The removable clear front of a sealed cabinet is clamped by knobs round its edge. This part frames it on the outside, hides the sponge gasket behind, and takes the wear of the knobs.
- Acrylic pane: 1148 × 616 mm, corner radius 12, with 7.5 mm holes for the studs.
- Datum at the pane's centre: 24 studs M6, spaced 138 mm across and 145 mm up, in rows at ±290 and columns at ±552.
- Studs stand 12 mm proud of the pane. Each knob needs at least 8 mm of thread.
- Knob faces are 16 mm across and press with about 120 N.
- The cabinet opening behind is 1066 × 540 mm, corner radius 6, and must stay in full view.
- Room air on one side, 37 °C on the other; wiped with bleach.
- 80 a year.

Thread length settles the thickness. Of the 12 mm of stud in front of the pane, a 3 mm frame leaves 9 mm for the knob, or one and a half diameters.

I use opaque off-white acrylic. It hides the gasket, and since the pane is acrylic too, both grow alike with warmth, so the joint between them isn't sheared over its 1148 mm length. It is cemented on, which leaves no crevice to clean.

Outside it follows the pane. Inside it follows the 1066 × 540 mm opening, so it covers the gasket's band and none of the view. That makes it 41 mm wide at the ends and 38 mm along top and bottom. The stud holes are 7.5 mm, the same as the pane's. Under a knob, 120 N on 157 mm² is 0.8 MPa, which won't mark it. It is routed from sheet in one piece, so there are no mitres to open.

The model, in CadQuery:

```python
"""Front border."""

import cadquery as cq

PANE = (1148, 616)
OPENING = (1066, 540)
BORDER_T = 3
KNOB_PITCH = (138, 145)
STUD_FREE = 7.5
KNOBS = [(i * KNOB_PITCH[0], j * KNOB_PITCH[1]) for j in range(2, -3, -1) for i in range(-4, 5) if abs(i) == 4 or abs(j) == 2]

outside = PANE
inside = OPENING
thickness = BORDER_T
radii = (12, 6)
studs = KNOBS
stud_d = STUD_FREE

opening = (
    cq.Workplane("XY")
    .rect(*inside)
    .extrude(thickness)
    .edges("|Z")
    .fillet(radii[1])
)

frame = (
    cq.Workplane("XY")
    .rect(*outside)
    .extrude(thickness)
    .edges("|Z")
    .fillet(radii[0])
    .cut(opening)
    .faces(">Z")
    .workplane(origin=(0, 0, 0))
    .pushPoints(studs)
    .hole(stud_d)
)

result = frame
```
